A robot head and neck stands free on a laboratory bench, screwed to a board that keeps it from tipping.

- The neck's foot has four countersunk holes on 37 x 31 mm, the 37 mm running left to right. It takes 4 x 20 mm wood screws, of which 15.5 mm enter the board.
- The nodding axis lies 20 mm above the board, over the middle of the holes. A mass of 1.34 kg above it, later covers included, moves up to 85 mm forward and 70 mm back of that axis, and about 60 mm sideways.
- The holding moment at the foot reaches 1.1 N m.
- The board may take up 420 x 300 mm of bench. Without the later covers the unit may weigh 2 kg, of which about 1.05 kg is head and neck.
- Dry indoor use; four a year.

The board has to reach past the leaning mass. At 200 mm front to back, with the foot 5 mm ahead of the middle, the front edge lies 95 mm from the axis against 85 mm needed, before the board's own weight helps. At 300 mm wide it has far more in hand sideways.

Pine takes wood screws directly and is light: 300 x 200 x 18 mm at 0.5 g/cm³ is 540 g, which keeps the unit near 1.6 kg. The 18 mm thickness holds the 15.5 mm of screw without its point coming through.

A router cuts the outline and drills four 2.8 mm pilot holes, so that the 4 mm screws don't split the wood. The holes go right through. The pattern is turned 1.5° on the board.

The part in build123d (millimetres):

```python
"""Bench board. The origin is the middle of its underside, and its front edge is at -y; the middle of the foot's holes lies 5 mm toward that edge."""

from build123d import *

BOARD_L, BOARD_W, BOARD_T, BOARD_Y, BOARD_TURN, BOARD_PILOT = 300, 200, 18, 5, 1.5, 2.8
BASE_SCREW = (18.5, 15.5)
Z = Vector(0, 0, 1)
BOTH = (-1, 1)
ON_BASE = (Align.CENTER, Align.CENTER, Align.MIN)


def at(origin, z_dir=Z, x_dir=None):
    """A place whose z axis points along z_dir."""
    return Plane(origin=origin, x_dir=x_dir, z_dir=z_dir).location


def holes(mouths, into, d, depth, sink=0):
    """Holes from their mouths along `into`; sink is the diameter of a 90 degree countersink or lead-in."""
    with Locations(*[at(mouth, into) for mouth in mouths]):
        Cylinder(d / 2, depth, align=ON_BASE, mode=Mode.SUBTRACT)
        if sink:
            Cone(sink / 2, d / 2, (sink - d) / 2, align=ON_BASE, mode=Mode.SUBTRACT)


def base_screws():
    return [(a * BASE_SCREW[0], b * BASE_SCREW[1]) for a in BOTH for b in BOTH]


with BuildPart() as part:
    Box(BOARD_L, BOARD_W, BOARD_T, align=ON_BASE)
    mouths = [(Rot(0, 0, -BOARD_TURN) * Pos(x, y - BOARD_Y, BOARD_T)).position for x, y in base_screws()]
    holes(mouths, -Z, BOARD_PILOT, BOARD_T)

result = part.part
```
